A drive tube enters a robot's aluminium wrist casting from behind, with a mitre gear on its front end. This part holds the tube's front bearing and seal. Tube, gear and bearing go in as one unit.

Distances run forward from the casting's rear joint face:
- Casting: counterbore 73 mm wide, 4 mm deep, then a 64 mm bore to 24 mm.
- A reducer closes against the joint face. It has a 54 mm hole, with 3 mm free behind the face.
- The gear is 58 mm across.
- Ball bearing 30 × 47 × 9 from 7 to 16 mm, with 0.5 mm of shims on each side and a retaining ring in front.
- Lip seal 32 × 47 × 7, just behind the bearing.
- Gear forces: 0.5 kN across, 0.13 kN along; 3,300 rpm.
- Oil in front must stay in, also when the casting is 60 K warmer.

500 a year.

The gear is wider than the bearing, so a bearing seat cut straight into the casting would not let the unit through. The 64 mm bore does, and the sleeve fills the space between bore and bearing.

I turn it from C45 steel, so the bearing's seat grows with the bearing when warm. It is pressed in 0.04 mm tight. Aluminium grows faster: 64 mm × 11 × 10⁻⁶ × 60 K = 0.04 mm, so a hot casting lets go. An O-ring groove outside therefore keeps the oil in, and a 72 mm rim, 4 mm thick, lies in the counterbore, where the reducer's face traps it.

Inside, a 42 mm land separates the 47 mm seats of bearing and seal and gives the rear shims a shoulder. A groove in front takes the retaining ring. The seal is 7 mm wide, so the sleeve reaches 2 mm past the joint face, reduced to 53 mm to enter the reducer's hole.

CAD program (build123d, mm):

```python
"""Bearing sleeve. z runs rearward from the point where the tube's axis meets that of the mating mitre gear; the casting's joint face is at z = 56."""

import math
from collections import namedtuple
from functools import cache
from build123d import *

FOREARM_L = 820
PRESS = 0.04
RING_PLAY = 0.01
PITCH = {3: 0.5, 4: 0.7, 5: 0.8, 6: 1, 8: 1.25, 10: 1.5, 12: 1.75, 14: 1.5, 16: 2, 20: 2.5, 23: 1, 25: 1.5, 40: 1.5}
TAP_DRILL = {3: 2.5, 4: 3.3, 5: 4.2, 6: 5, 8: 6.8, 10: 8.5, 12: 10.2, 14: 12.5, 16: 14, 20: 17.5, 25: 23.5}
WAYS = {"+X": (1, 0, 0), "-X": (-1, 0, 0), "+Y": (0, 1, 0), "-Y": (0, -1, 0), "+Z": (0, 0, 1), "-Z": (0, 0, -1)}
Bore = namedtuple("Bore", "plane d depth cored lead", defaults=(0, 1))
Groove = namedtuple("Groove", "plane d width bore")
Holes = namedtuple("Holes", "kind plane points d depth through sink above")
Keyway = namedtuple("Keyway", "d start key")
Track = namedtuple("Track", "plane r width half_angle depth")
Notch = namedtuple("Notch", "plane length")


def facing(way, x=0, y=0, z=0):
    return Plane((x, y, z), x_dir=(0, 1, 0) if "X" in way else (1, 0, 0), z_dir=WAYS[way])


def lengthwise(r, angle, z):
    """A plane on a cylinder about Z, with its x axis along the cylinder."""
    return Plane((*polar(r, angle), z), x_dir=(0, 0, 1), z_dir=(*polar(1, angle), 0))


def polar(r, angle):
    return r * math.cos(math.radians(angle)), r * math.sin(math.radians(angle))


def ring(d, count, first=0):
    return tuple(polar(d / 2, first + 360 * k / count) for k in range(count))


def clusters(d, count, spread, first=0):
    return tuple(polar(d / 2, first + 360 * k / count + a) for k in range(count) for a in spread)


Reducer = namedtuple("Reducer", "flange pilot out back thick front nose m bolts out_m out_bolts pin_d pin centre face_seals notch", defaults=((), None))
ROLL_GEAR = Reducer(190, 150, 135, 12, 47, 71, 8, 8, ring(174, 12, 15), 8, clusters(102, 2, (-39, -13, 13, 39), 90), 6, ((51, 0),), 54, (80, 118), Notch(lengthwise(75, 90, 60), 8))
SEAL_DEPTH = 1.5
SEAL_W = 2.7
BEARINGS = {6002: (15, 32, 9), 6003: (17, 35, 10), 6818: (90, 115, 13), 6906: (30, 47, 9), 6907: (35, 55, 10), 6909: (45, 68, 12)}
B6002, B6003, B6818, B6906, B6907, B6909 = BEARINGS.values()
TUBE_SEAL = (32, 47, 7)
CLIP = {14: (13.4, 1, 1.1, 18), 15: (14.3, 1, 1.1, 19), 17: (16.2, 1, 1.1, 21), 28: (26.6, 1.5, 1.6, 33), 30: (28.6, 1.5, 1.6, 35), 42: (39.5, 1.75, 1.85, 48),
        45: (42.5, 1.75, 1.85, 51), 32: (33.7, 1.2, 1.3, 28), 35: (37, 1.5, 1.6, 30), 47: (49.5, 1.75, 1.85, 41.5), 68: (71, 2.5, 2.65, 60)}
KEY_W = 5
MITRE_BACK = 40
SHIM = 0.5
NOTCH_DEPTH = 1.5


def clip_groove(seat, z, side):
    """z of the two flanks of a groove. Its ring lies against the second, and holds a face at z."""
    _, thickness, width, _ = CLIP[seat]
    return z + side * (thickness - width), z + side * thickness


ARM_FRONT = 435
WRIST_OUT_X = ARM_FRONT + ROLL_GEAR.front - FOREARM_L
CROSS5_X = -258
SLEEVE_D, SLEEVE_RIM_D, SLEEVE_RIM, SLEEVE_L = 64, 72, 4, 22
SLEEVE_SEAL_Z = 46  # an O-ring keeps the oil in when the warm casting eases its grip on the sleeve
Turned = namedtuple("Turned", "outside inside clips cuts edge leads", defaults=((), (), (), 0.5, ()))
LEAD_SLOPE = 3
TUBE_SHOULDER = MITRE_BACK + B6906[2]
SLEEVE_FACE, TUBE_SEAL_Z = CROSS5_X - WRIST_OUT_X, TUBE_SHOULDER + 2
SLEEVE_END = TUBE_SEAL_Z + TUBE_SEAL[2]
TUBE_SEATS = ((B6906[1] + RING_PLAY, SLEEVE_FACE - SLEEVE_L, TUBE_SHOULDER + SHIM), (42, TUBE_SHOULDER + SHIM, TUBE_SEAL_Z), (TUBE_SEAL[1], TUBE_SEAL_Z, SLEEVE_END))
BEARING_SLEEVE = Turned(((SLEEVE_D + PRESS, SLEEVE_FACE - SLEEVE_L, SLEEVE_FACE - SLEEVE_RIM), (SLEEVE_RIM_D, SLEEVE_FACE - SLEEVE_RIM, SLEEVE_FACE),
                         (ROLL_GEAR.centre - 1, SLEEVE_FACE, SLEEVE_END)), TUBE_SEATS, ((47, MITRE_BACK - SHIM, -1),))


def half_section(*points):
    """Half a section for a revolve about Z: corners (r, z), or (r, z, fillet radius)."""
    with BuildSketch() as sketch:
        with BuildLine():
            Polyline(*[p[:2] for p in points], close=True)
        make_face()
        for r, z, radius in (p for p in points if len(p) == 3):
            fillet(sketch.vertices().sort_by_distance((r, z, 0))[0], radius)
    return Plane.XZ * sketch.sketch


def spun(plane, *points):
    """A body of revolution about the plane's normal."""
    return plane * Solid.revolve(half_section(*points).face(), 360, Axis.Z)


def rod(plane, d, start, end):
    return Solid.make_cylinder(d / 2, end - start, plane.offset(start))


def band(circles):
    """The outline of a taut band round circles (x, y, r), listed anticlockwise."""
    normals = []
    for (x, y, r), (u, v, s) in zip(circles, circles[1:] + circles[:1]):
        normals.append(math.degrees(math.atan2(v - y, u - x) - math.acos((r - s) / math.hypot(u - x, v - y))))
    edges = []
    for k, (x, y, r) in enumerate(circles):
        start, sweep_angle = normals[k - 1], (normals[k] - normals[k - 1]) % 360
        u, v, s = circles[(k + 1) % len(circles)]
        arc = [Vector(x, y) + Vector(polar(r, start + sweep_angle * t)) for t in (0, 0.5, 1)]
        edges += [Edge.make_three_point_arc(*arc), Edge.make_line(arc[2], Vector(u, v) + Vector(polar(s, normals[k])))]
    return Wire(edges)


def track_outline(track, width):
    """A curved slot with round ends along a track's middle line."""
    r, turn, half = track.r, track.half_angle, width / 2
    ends = [Vector(polar(r, way * turn)) + Vector(polar(half, way * (turn + 90))) for way in (1, -1)]
    points = [*(polar(r + half, angle) for angle in (-turn, 0, turn)), ends[0], *(polar(r - half, angle) for angle in (turn, 0, -turn)), ends[1]]
    return Wire([Edge.make_three_point_arc(*(points + points)[k:k + 3]) for k in range(0, 8, 2)])


def drill_size(holes):
    """Diameter and depth of the drill that opens these holes."""
    if holes.kind == "tap":
        return TAP_DRILL[holes.d], holes.depth + (0 if holes.through else 2 * PITCH[holes.d])
    if holes.kind in ("ream", "pin"):
        return holes.d - (0.2 if holes.d < 13 else 0.5), holes.depth + (holes.kind == "ream" and not holes.through)
    return holes.d, holes.depth


def machine(*features):
    """Cuts features into the part that is being built."""
    for f in features:
        if isinstance(f, Holes):
            d, depth = drill_size(f)
            steps = [(f.sink / 2, f.above + 0.5), (f.sink / 2, 0), (f.d / 2, 0)] if f.sink else [(f.d / 2, f.above + 0.5)]
            steps += [(f.d / 2, -f.depth - 0.5 * f.through)] + ([(d / 2, -f.depth), (d / 2, -depth)] if depth > f.depth else [])
            hole = spun(Plane.XY, (0, steps[0][1]), *steps, (0, steps[-1][1]))
            cutter = [f.plane * Pos(x, y) * hole for x, y in f.points]
        elif isinstance(f, Bore):
            mouth = [(f.d / 2 + f.lead, 0), (f.d / 2, -f.lead)] if f.lead else [(f.d / 2, 0)]
            cutter = spun(f.plane, (0, 0), *mouth, (f.d / 2, -f.depth), (0, -f.depth))
        elif isinstance(f, Groove):
            cutter = rod(f.plane, f.d, 0, f.width)
        elif isinstance(f, Keyway):
            slot = Face(band(((0, f.start + KEY_W / 2, KEY_W / 2), (0, f.start + f.key.length - KEY_W / 2, KEY_W / 2))))
            cutter = facing("+X", f.d / 2 - f.key.seat) * Solid.extrude(slot, (0, 0, f.key.seat + 1))
        elif isinstance(f, Track):
            cutter = f.plane * Solid.extrude(Face(track_outline(f, f.width)), (0, 0, f.depth))
        elif isinstance(f, Notch):
            rims = [Pos(0, 0, r - NOTCH_DEPTH) * band(((f.length / 2, 0, r), (-f.length / 2, 0, r))) for r in (0.05, 2 * NOTCH_DEPTH)]
            cutter = f.plane * Solid.make_loft(rims, ruled=True)
        elif f.length:
            cutter = f.plane * Solid.extrude(Face(band(((f.length / 2, 0, f.d / 2), (-f.length / 2, 0, f.d / 2)))), (0, 0, f.stock + 1))
        else:
            cutter = spun(f.plane, (f.cored / 2, 0), (f.d / 2, 0), (f.d / 2, f.stock + 1), (f.cored / 2, f.stock + 1))
        add(cutter, mode=Mode.SUBTRACT)


def stepped(steps, edge, inside=False, leads=()):
    """The outline (r, z) along steps, with its lead-in cones, every other standing corner chamfered and a slight step tapered."""
    way, points = -1 if inside else 1, []
    for k, (d, start, end) in enumerate(steps):
        for z, next_k, along in ((start, k - 1, 1), (end, k + 1, -1)):
            rise = way * (d - steps[next_k][0]) / 2 if 0 <= next_k < len(steps) else math.inf
            corner = [(d / 2 - way * edge, z), (d / 2, z + along * edge)] if d and rise > 2 * edge else [(d / 2, z)]
            if rise > 0 and (lead := dict(leads).get(z)):
                corner = [(d / 2 - lead, z), (d / 2, z + along * lead * LEAD_SLOPE)]
            points += [(d / 2, z + along * edge)] if -0.1 < rise < 0 else corner[::along]
    return list(dict.fromkeys(points))


def turn(piece):
    """Revolves a turned piece into the part that is being built, and cuts its circlip grooves, keyways and holes."""
    inside = piece.inside or ((0, piece.outside[0][1], piece.outside[-1][2]),)
    revolve(half_section(*stepped(piece.outside, piece.edge, leads=piece.leads), *stepped(inside, piece.edge, True)[::-1]), Axis.Z)
    for seat, z, side in piece.clips:
        (groove, _, _, free), (near, far) = CLIP[seat], clip_groove(seat, z, side)
        mouth = seat + math.copysign(0.2, free - seat)
        revolve(half_section((groove / 2, near), (mouth / 2, near), (mouth / 2, far), (groove / 2, far)), Axis.Z, mode=Mode.SUBTRACT)
    machine(*piece.cuts)


def seal_groove(d, z):
    return make_sleeve(d - 2 * SEAL_DEPTH, d, SEAL_W, z - SEAL_W / 2)


@cache
def make_bearing_sleeve():
    with BuildPart() as part:
        turn(BEARING_SLEEVE)
        add(seal_groove(SLEEVE_D + PRESS, SLEEVE_SEAL_Z), mode=Mode.SUBTRACT)
    return part.part


@cache
def make_round(*outline):
    """A plain round part: dowel, buffer, grommet, nut or seal."""
    with BuildPart() as part:
        revolve(half_section(*outline), Axis.Z)
    return part.part


def make_sleeve(bore, d, length, start=0):
    return make_round((bore / 2, start), (d / 2, start), (d / 2, start + length), (bore / 2, start + length))


result = make_bearing_sleeve()
```
